We need a folding propeller blade for a quadcopter rotor that turns clockwise seen from above. Two blades make a rotor, and a rotor must lift 90 N at about 3,100 rpm; top speed is 3,150 rpm.

The blade pivots on an upright steel sleeve, 7.97 mm across, 37.5 mm from the rotor's axis. Between its thrust washers, 22 mm across, there is 9.9 mm for the root. The next rotor's axis is 846 mm away, so keep the tip within 415 mm of your own axis. Hover efficiency matters, so use most of that. Blades get knocked in handling and fly in rain and sun. The yearly need is 400 of this hand.

Four hundred identical twisted blades a year justify a mould, and glass-filled nylon takes knocks. Moulding then governs the shape: even walls, draft, and a land along both edges where the mould parts.

The tip lies 363 mm from the pivot, 400.5 mm from the rotor's axis. Inner sections move slowly and need more pitch. So the blade is set at about 23° and 51.5 mm wide in plan 70 mm from the pivot, falling to 8° and 31 mm near the tip. Thickness goes from 4.2 to 1.6 mm.

A solid root and neck would sink and warp. The 22 mm root has a ring groove on both faces with a 2.6 mm web between, bridged by three ribs where it bears on the sleeve. The neck is hollow from below. Two keel ribs, as deep as the root where they meet it, lead pull and lift into its full 9.9 mm. The pivot hole is 8.2 mm, for free turning.

The part in CadQuery (millimetres):

```python
"""Blade CW."""

import cadquery as cq

HUB_FLOOR = 8
HUB_HEIGHT = 19.5
PIVOT_D = 8
BLADE_WASHER = (22, 8.4, 0.5)
BLADE_SPRING_GAP = 0.6
ROOT_R, ROOT_THICK = 11, HUB_HEIGHT - HUB_FLOOR - BLADE_SPRING_GAP - 2 * BLADE_WASHER[2]
ROOT_GROOVE, ROOT_WEB = (6.1, 7.8), 2.6  # cored for an even wall
ROOT_RIB, ROOT_RIBS, ROOT_RIB_STEP = (2.6, 2), 3, 45  # bridge the groove where the root bears on its sleeve
BLADE_NECK = [(5, 9.4, 0, -9.4, 0, 4.2, 3), (14, 10.5, 0.5, -10.5, -0.3, 4.2, 2.5), (30, 13, 2, -14, -3, 4.2, 1.6), (50, 16.5, 3.2, -21.5, -9, 4.2, 1), (70, 18.5, 3.6, -33, -18, 4.2, 1)]
BLADE_SPAN = [BLADE_NECK[-1], (160, 17.2, 3.6, -28.3, -9.8, 3.7, 1), (250, 15.7, 3.6, -22.8, -4, 2.9, 1), (342, 14, 3.6, -17, -0.8, 2.1, 1)]
BLADE_TIP = [BLADE_SPAN[-1], (363, 5, 2.8, -15.6, -0.3, 1.6, 1)]
FOIL = [(0, 0), (0.05, 0.45), (0.15, 0.82), (0.3, 1), (0.5, 0.9), (0.75, 0.52), (1, 0)]  # share of the chord, share of the thickness
CAMBER = 0.03
PAD_PLAN, PAD_WALL, PAD_LEAN = [(8, 7), (43, 5.5)], 2, 10  # stiffening pad on the neck: x and half width at its ends
PAD_CORE, CORE_CORNER = [(ROOT_R, 5.2), (41.5, 3.9)], 2.5  # hollow from below for an even wall
KEEL = [(BLADE_NECK[0], 9, -ROOT_THICK / 2, -ROOT_THICK / 2), (BLADE_NECK[2], 8.5, -ROOT_THICK / 2, -ROOT_THICK / 2), (BLADE_NECK[4], 7, -1.2, -6.5)]
KEEL_CORE, KEEL_DRAFT, KEEL_BLEND = [PAD_CORE[0], (72, 2.6)], 0.2, 20


def spin(points):
    """Revolves (radius, height) points about the z axis."""
    return cq.Workplane("XZ").polyline(points).close().revolve(360, (0, 0, 0), (0, 1, 0))


def camber_line(row):
    _, lead_y, lead_z, trail_y, trail_z, *_ = row
    chord = lead_y - trail_y
    return [(lead_y - s * chord, lead_z + s * (trail_z - lead_z) + 4 * s * (1 - s) * CAMBER * chord) for s, _ in FOIL]


def foil(row, hand):
    """One section of a blade, with a land at each edge for the mould's parting."""
    x, *_, thick, land = row
    skin = lambda side: [(hand * y, z + side * (land + share * (thick - land)) / 2) for (y, z), (_, share) in zip(camber_line(row), FOIL)]
    upper, lower = skin(1), skin(-1)
    return (
        cq.Workplane("YZ", origin=(x, 0, 0))
        .spline(upper)
        .lineTo(*lower[-1])
        .spline(lower[::-1])
        .close()
        .val()
    )


def pad_outline(plan, z, corner=1):
    """The outline at height z, on a workplane that faces down."""
    (x0, y0), (x1, y1) = plan
    outline = (
        cq.Sketch()
        .polygon([(x0, -y0), (x1, -y1), (x1, y1), (x0, y0), (x0, -y0)])
        .vertices()
        .fillet(corner)
    )
    return cq.Workplane(cq.Plane((0, 0, z), (1, 0, 0), (0, 0, -1))).placeSketch(outline)


def pad_core(plan=PAD_CORE):
    return pad_outline(plan, ROOT_THICK / 2 - PAD_WALL, CORE_CORNER).extrude(ROOT_THICK, taper=-1)


def keel_section(row, width, lead_foot, trail_foot, hand):
    """Its upper edge lies inside the blade."""
    x, lead_y, lead_z, trail_y, trail_z, *_ = row
    chord, top = lead_y - trail_y, width + KEEL_DRAFT
    upper = [(hand * y, trail_z + (y - trail_y) / chord * (lead_z - trail_z) + CAMBER * chord) for y in (top, -top)]
    points = [*upper, (-hand * width, trail_foot), (hand * width, lead_foot)]
    return cq.Wire.makePolygon([cq.Vector(x, y, z) for y, z in points], close=True)


def make_blade(hand):
    """hand 1 turns anticlockwise seen from above, -1 clockwise. The origin is the middle of the pivot."""
    half, (groove_in, groove_out) = ROOT_THICK / 2, ROOT_GROOVE

    keel = cq.Solid.makeLoft([keel_section(*station, hand) for station in KEEL], True)
    blade = cq.Workplane(obj=keel).cut(pad_core(KEEL_CORE))
    blade = blade.union(spin([(0, -half), (ROOT_R - 0.2, -half), (ROOT_R, -1), (ROOT_R, 1), (ROOT_R - 0.2, half), (0, half)]))
    # the upright edges where the keel's sides meet the root
    blade = (
        blade.edges()
        .filter(lambda e: abs(e.tangentAt(0.5).z) > 0.9 and abs(e.Center().y) > groove_out and e.Center().x < ROOT_R)
        .fillet(KEEL_BLEND)
    )

    for rows in (BLADE_NECK, BLADE_SPAN, BLADE_TIP):
        blade = blade.union(cq.Workplane(obj=cq.Solid.makeLoft([foil(row, hand) for row in rows])))

    above = (
        cq.Workplane("XY")
        .box(100, 40, 20, centered=(True, True, False))
        .rotate((0, 0, 0), (1, 0, 0), hand * PAD_LEAN)
    )
    pad = pad_outline(PAD_PLAN, half).extrude(ROOT_THICK, taper=-2).intersect(above)
    blade = blade.union(pad).cut(pad_core())

    for side in (-1, 1):
        blade = blade.cut(spin([(groove_in, side * half), (groove_in + 0.1, side * ROOT_WEB / 2), (groove_out - 0.1, side * ROOT_WEB / 2), (groove_out, side * half)]))
    ribs = (
        cq.Workplane("XY")
        .polarArray(sum(ROOT_GROOVE) / 2, 180 - ROOT_RIB_STEP, ROOT_RIB_STEP, ROOT_RIBS, fill=False)
        .rect(*ROOT_RIB)
        .extrude(half, both=True, taper=1)
    )
    pivot = cq.Workplane("XY", origin=(0, 0, -half)).circle((PIVOT_D + 0.2) / 2).extrude(ROOT_THICK)
    return blade.union(ribs).cut(pivot)


result = make_blade(-1)
```
